Each front leg of a warehouse truck ends in a plate that carries a load wheel. 600 are needed a year, and one design must serve both sides.

Datum: x forward from the steering axis, z up from the floor, y outward from the centreline, in mm.

- Leg channel: its back lies at y 505, z 100 to 250, and ends at x 1,410. The leg's box section ends at x 1,100.
- A 15 mm doubler is welded under the channel: x 780 to 1,400, y 455 to 505, z 85 to 100.
- Stub axle at (x 1,275, z 142.5), with a spigot 49.8 in diameter and 19 long, welded in.
- Wheel load 21.5 kN, acting 55 outside the plate's outer face.
- Drum brake on the outer face: two M8 screws 62 fore and aft of the axle. Its port is at (1,275, 82), fed by a 5 mm pipe from below the channel.
- Tips of two M12 screws may come through the channel at x 1,388, z 150 and 200.
- A cover is held by one M8 screw from above at x 1,398, y 515, z 250.
- Keep 40 clear of the floor.

The wheel load stands 55 mm off the plate, so the axle root brings 21.5 x 0.055 = 1.2 kNm. I take 20 mm S355 plate. It holds the whole 19 mm spigot in a 50 mm hole, and lies flat against the channel's back, where it is welded.

The brake port decides the outline. At z 82 the doubler behind the plate would cover the top 7 mm of the 20 mm port hole, and the pipe would pass only 0.5 mm under it: too little for its nut, and it would chafe. So the hole sits 10 mm lower, at z 72. It clears the doubler by 3 mm, and the pipe by 10.5 mm. I ask the brake's designer to lower the port to match, from 60.5 to 70.5 mm below the axle, and the pipe goes down with it; a brake with its port at z 82 doesn't fit this plate.

The plate dips to 45 mm above the floor, 5 mm more than it must keep clear, between sloping edges with large radii. That leaves 17 mm of steel under the port hole, and the pipe comes in without a hole in the channel.

The plate is laser-cut, with the brake's M8 threads tapped through. Two 13.5 mm holes give the M12 screw tips room. The cover's M8 thread goes into the top edge at mid-thickness. Nothing is countersunk or stepped, so the same plate serves left and right.

The part in FreeCAD (millimetres):

```python
"""Axle plate, drawn flat: x and y are the brief's x and z, and z 0 to 20 is the thickness, which fills y 505 to 525."""

import math
import FreeCAD as App
import Part
from FreeCAD import Vector

PITCH = {3: 0.5, 4: 0.7, 5: 0.8, 6: 1, 8: 1.25, 10: 1.5, 12: 1.75, 14: 2, 16: 2, 20: 2.5}
CLEAR = {3: 3.4, 4: 4.5, 5: 5.5, 6: 6.6, 8: 9, 10: 11, 12: 13.5, 14: 16, 20: 22}
Y = Vector(0, 1, 0)


def grid(us, vs):
    return [(u, v) for u in us for v in vs]


def both(y):
    return (-y, y)


def moved(points, by):
    return [(u + by[0], v + by[1]) for u, v in points]


BASE_TOP = 250
RAIL_D = 150
RAIL_W = 50
LEG_Y = 455
LEG_BOX_END = 1100
LEG_END = 1410
WHEELBASE = 1275
LOAD_WHEEL_D = 285
AXLE, AXLE_PLATE_T = (WHEELBASE, LOAD_WHEEL_D / 2), 20
AXLE_Y = LEG_Y + RAIL_W + AXLE_PLATE_T
LOAD_BRAKE_HOLES = grid(both(62), [0])
BRAKE_PORT = (WHEELBASE, 72)  # 10 under the brief's, so that hole and pipe clear the doubler
REACH_STOP_SCREWS = grid([1388], (150, 200))
GUARD_SCREW = (1398, AXLE_Y - AXLE_PLATE_T / 2)


def trace(points):
    """Lines through the corners (u, v), rounded where a corner is (u, v, radius)."""
    runs = []
    for k, point in enumerate(points):
        here = Vector(point[0], point[1], 0)
        if len(point) < 3:
            runs.append([here])
            continue
        before, after = points[k - 1], points[(k + 1) % len(points)]
        a = (Vector(before[0], before[1], 0) - here).normalize()
        b = (Vector(after[0], after[1], 0) - here).normalize()
        half = a.getAngle(b) / 2
        reach = point[2] / math.tan(half)
        middle = (a + b).normalize() * (point[2] / math.sin(half) - point[2])
        runs.append([here + a * reach, here + middle, here + b * reach])
    edges = []
    for run, after in zip(runs, runs[1:] + runs[:1]):
        if len(run) == 3:
            edges.append(Part.Arc(*run).toShape())
        if (after[0] - run[-1]).Length > 1e-6:
            edges.append(Part.LineSegment(run[-1], after[0]).toShape())
    return Part.Wire(edges)


def outline(*points):
    return Part.Face(trace(points))


def holes(points, d):
    return [Part.makeCylinder(d / 2, AXLE_PLATE_T + 2, Vector(u, v, -1)) for u, v in points]


def blind_taps(points, d, depth, normal):
    """Threads that run against the face's normal, drilled three pitches deeper."""
    drill = math.floor((d - PITCH[d]) * 10 + 0.5) / 10
    cutters = []
    for point in points:
        cutters.append(Part.makeCylinder(d / 2, depth, point, -normal))
        cutters.append(Part.makeCylinder(drill / 2, depth + 3 * PITCH[d], point, -normal))
    return cutters


low = BASE_TOP - RAIL_D
part = outline(
    (LEG_BOX_END, low),
    (1150, low, 30),
    (1200, 45, 40),
    (1350, 45, 40),
    (LEG_END, low + 20, 20),
    (LEG_END, BASE_TOP),
    (LEG_BOX_END, BASE_TOP),
).extrude(Vector(0, 0, AXLE_PLATE_T))

cutters = holes([AXLE], 50)
cutters += holes([BRAKE_PORT], 20)
cutters += holes(moved(LOAD_BRAKE_HOLES, AXLE), 8)
cutters += holes(REACH_STOP_SCREWS, CLEAR[12])  # room for the screws' tips
cutters += blind_taps([Vector(GUARD_SCREW[0], BASE_TOP, AXLE_PLATE_T / 2)], 8, 18, Y)
for cutter in cutters:
    part = part.cut(cutter)

result = part
Part.show(result)
```
